- Outer skin over the top of an upright, round a shaft bearing. It rises and sinks with the bearing.
- Datum: x = 0 in the upright's middle, y = 0 on its inner face, z = 0 on the floor, with the lift down.
- Upright: 320 mm wide, 245 mm deep. The fixed side covers end at z 733.5 and must not be touched.
- Bearing inside: body of 86 mm radius about z 985; foot out to x ±146, from z 896 to 931.
- Mounting bosses: faces at x ±158.5, M5 threads at y 32, z 765 and 885.
- Separate plates will close both ends.
- No working load, but hands rest on it, and gaps to the fixed covers must be set at assembly.
- People pass close by, so no sharp upper edges. 60 a year.

The skin has to clear a wide bearing foot and offer no upper corners. Straight sides under a half-round top do both. But the curved edges at its two ends, left square as the laser cuts them, would miss the need for no sharp upper edges. So their outer corners are rounded to 1 mm, and the rounding runs on down the straight sides; 0.52 mm of the sheet's edge stays flat. The radius equals half the upright's width, 160 mm about z = 940, so the sides run into the arch without a crease. The crown is at z = 1100, and inside it the bearing's body has 27 mm to spare.

Its lower edge is at z = 735, 1.5 mm above the fixed covers. The sides lie on the bosses, so 1.52 mm sheet comes out flush at x ±160.

The blank is a rectangle of about 910 × 245 mm with four holes, laser-cut and then rolled over the middle. At 60 a year that beats a pressing tool. The holes are 6.6 mm for M5 screws, which lets the fitter even out the gaps. The outer end plate and a rim for the screwed inner one are welded in before it is powder-coated, and they stiffen the arch. The corners are ground round between welding and coating, so that no weld bead spoils them.

The model, in FreeCAD:

```python
"""Hood wrap. x and z are the brief's; y counts from the machine's other end, so the upright's inner face is at y = 1255."""

import FreeCAD as App
import Part
from FreeCAD import Vector

SKIN = 1.52
SET_HOLE = 6.6
EDGE_R = 1  # on the outer corners of both ends, ground after welding
LENGTH, HALF = 1500, 160
INSIDE = HALF - SKIN
SIDE_TOP = 735
NOTCH_FAR = 1255
HOOD_Z = 940
HOOD_SCREWS = [(NOTCH_FAR + 32, z) for z in (765, 885)]
RIGHT = Vector(1, 0, 0)
FRONT = Vector(0, -1, 0)


def arch(y, half, z0, centre):
    """Upright sides under an arc about (0, centre)."""
    left = Vector(-half, y, centre)
    right = Vector(half, y, centre)
    sides = Part.makePolygon([left, Vector(-half, y, z0), Vector(half, y, z0), right])
    top = Part.Arc(right, Vector(0, y, centre + half), left).toShape()
    return Part.Face(Part.Wire(sides.Edges + [top]))


outer = arch(LENGTH, HALF, SIDE_TOP, HOOD_Z).extrude(FRONT * (LENGTH - NOTCH_FAR))
inner = arch(LENGTH, INSIDE, SIDE_TOP, HOOD_Z).extrude(FRONT * (LENGTH - NOTCH_FAR))
p = outer.cut(inner)

arcs = [e for e in p.Edges if isinstance(e.Curve, Part.Circle) and e.Curve.Radius > HALF - 0.1]
p = p.makeFillet(EDGE_R, arcs)  # it runs on down the straight sides

# each screw hole goes through both sides
for y, z in HOOD_SCREWS:
    p = p.cut(Part.makeCylinder(SET_HOLE / 2, 2 * HALF + 2, Vector(-HALF - 1, y, z), RIGHT))

result = p
Part.show(result)
```
